Two identical racks slide in opposite directions in an air gripper, and a free-turning gear between them keeps the fingers symmetric. Datum: the gear's axis.
- Racks: module 1, 20° pressure angle, pitch lines 9 mm to either side of the axis. Both sit in the same position relative to their own finger. Each travels 25 mm, 60 cycles a minute.
- Axle: 7.97 mm, hard and greased, with a 12 mm collar under the gear.
- Pocket: 21 mm bore, at most 10 mm of height for the gear and collar.
- Tooth load: 141 N when one finger is blocked.
- Lost motion between the racks: no more than 0.25 mm.
- The racks are already in place when the gear is dropped in along its axis.
- 200 a year.

Pitch lines 18 mm apart at module 1 give 18 teeth. The count is even, so a tooth faces both racks at once, as two identical racks in like positions require. The tips come to 20 mm and clear the pocket by 0.5 mm.

At 8 mm width a tooth sees about 141/(8 x 1 x 0.31) = 57 MPa in bending. Wear matters more than strength here, so the gear is C45 steel: turned, hobbed, hardened, then ground in the bore and on its faces. The 8 mm bore runs directly on the axle with 0.03 mm of play.

Each tooth is thinned by 0.07 mm at the pitch line, which leaves room for errors in centre distance. Two meshes in series make 0.14 mm between the racks. On reversal both racks also push the gear the same way across its 0.03 mm of play on the axle, and this counts twice: 0.14 + 2 x 0.03 = 0.2 mm, which keeps 0.05 mm for racks that stand a little too far from the axis. Teeth thinned by 0.1 mm would give 0.26 mm and miss the limit by 0.01 mm. The tooth tips are chamfered 0.3 mm at both faces, so the gear finds its way between the racks when it is dropped in.

CAD program (CadQuery, mm):

```python
"""Pinion. Centred on the origin, with a tooth on +x."""

import math
import cadquery as cq

EDGE = 0.3  # edge break
MODULE, TEETH, PRESSURE_ANGLE, BACKLASH = 1, 18, 20, 0.07  # an even count lets two like racks stand alike
PINION_W, AXLE_D = 8, 8
PITCH_R = MODULE * TEETH / 2
TOOTH_PITCH = math.pi * MODULE


base, root, tip = PITCH_R * math.cos(math.radians(PRESSURE_ANGLE)), PITCH_R - 1.25 * MODULE, PITCH_R + MODULE
involute = lambda r: math.tan(math.acos(base / r)) - math.acos(base / r)
half = (TOOTH_PITCH / 2 - BACKLASH) / (2 * PITCH_R) + involute(PITCH_R)
radii = [base + (tip - base) * (k / 6) ** 2 for k in range(7)]
flank = [(r * math.cos(half - involute(r)), r * math.sin(half - involute(r))) for r in radii]
tooth = (
    cq.Workplane("XY")
    .lineTo(*flank[0])
    .spline(flank[1:], includeCurrent=True)
    .threePointArc((tip, 0), (flank[-1][0], -flank[-1][1]))
    .spline([(x, -y) for x, y in flank[-2::-1]], includeCurrent=True)
    .close()
    .extrude(PINION_W / 2)
)

# the upper half, mirrored at the end
pinion = cq.Workplane("XY").circle(root).extrude(PINION_W / 2)
for k in range(TEETH):
    pinion = pinion.union(tooth.rotate((0, 0, 0), (0, 0, 1), k * 360 / TEETH))
pinion = (
    pinion.edges("|Z")
    .filter(lambda e: abs(math.hypot(e.Center().x, e.Center().y) - root) < 1e-3)
    .fillet(0.3 * MODULE)
)

# chamfered tips lead the teeth into the racks
tips = (
    cq.Workplane("XZ")
    .polyline([
        (tip - 2 * EDGE, PINION_W / 2 + EDGE),
        (tip + EDGE, PINION_W / 2 - 2 * EDGE),
        (tip + EDGE, PINION_W / 2 + EDGE),
    ])
    .close()
    .revolve(360, (0, 0, 0), (0, 1, 0))
)
bore = cq.Workplane("XY").circle(AXLE_D / 2).extrude(PINION_W, both=True)
pinion = pinion.cut(tips).cut(bore)
pinion = (
    pinion.faces(">Z")
    .edges("%CIRCLE")
    .filter(lambda e: abs(2 * e.radius() - AXLE_D) < 1e-3)
    .chamfer(EDGE)
)

result = pinion.mirror("XY", union=True)
```
